We need a latch for the hinged cover of an indoor switch box. It must catch by itself when the cover is pushed shut, hold when someone tugs at the cover, and let go to a thumb.

Measure from its pivot axis, x to the right and z up, seen from the handle side. The pivot is an 8 mm shoulder between two faces 3.5 mm apart. The cover's outer face lies at z = 20 when shut; it is 1.5 mm thick. The latch comes up through a slot in it, from x = −25 to −1 and 6 mm wide, centred on the latch.

A fixed 5 mm pin at x = 1, z = 12 is there to stop it both ways, 24° apart, with the release swing to the left. A return spring hooks onto a small pin on the latch's rear face at (−14, −6) and pulls to the left, 17° above level.

Loads are those of a hand. Quantity: 3,000 a year.

Everything this latch does happens in one plane, so it is a flat plate: 3 mm S235, laser cut, then zinc plated once its spring pin is welded on. That thickness leaves 0.5 mm of play on the pivot and 1.5 mm a side in the slot.

The barb reaches 2.5 mm over the slot's edge and sits 0.6 mm above the cover. Its ramp rises at 60°, so the closing cover pushes the hook aside. The top stands 7 mm out of the cover for the thumb, and about 7° of swing frees the barb.

The neck lies 1.5 mm to the left of the pivot's axis. The slot's edge then bears at the barb's root, 1 mm left of the axis, and a pull there turns the hook onto its stop instead of off.

One pin makes both stops. The neck rests against its left side when latched, and a lug beside the neck meets its right side after 24°. The hole is 8.3 mm, for free turning on the 8 mm shoulder.

The model, in OpenSCAD:

```openscad
// Cover hook, lying on its rear face: the origin is on the pivot's axis, and y is the brief's z.
// HEIGHT and LATCH_PIVOT are places on the box, with heights from its underside.

$fn = 96;

LEVER = 3;
PIVOT_HOLE = 8.3;
HEIGHT = 180;
LATCH_PIVOT = [-17, 160];
LATCH_SLOT = [-25, -1];
LATCH_SWING = 24;
LATCH_NECK = LATCH_SLOT[1] - 0.5;  // behind the pivot, so that a pull on the cover draws the hook in
LATCH_ANCHOR = [-14, -6];
PIN_D = 5;

neck = LATCH_NECK;
barb = HEIGHT - LATCH_PIVOT[1] + 0.6;

module hook() {
    linear_extrude(LEVER)
        difference() {
            union() {
                polygon([
                    [-15, -11], [neck, -8], [neck, barb], [neck + 3, barb], [neck + 3, barb + 0.5],
                    [neck - 0.5, barb + 6.5], [-10, barb + 6.5], [-15, barb + 1.5]
                ]);  // the ramp rises at 60 degrees
                circle(9);
                rotate(-LATCH_SWING)  // this lug meets the stop pin
                    polygon([[neck + PIN_D, 0], [9, 0], [neck + PIN_D + 4, 15], [neck + PIN_D, 15]]);
                translate(LATCH_ANCHOR)
                    circle(4.5);
            }
            circle(PIVOT_HOLE / 2);
        }
}

hook();
```
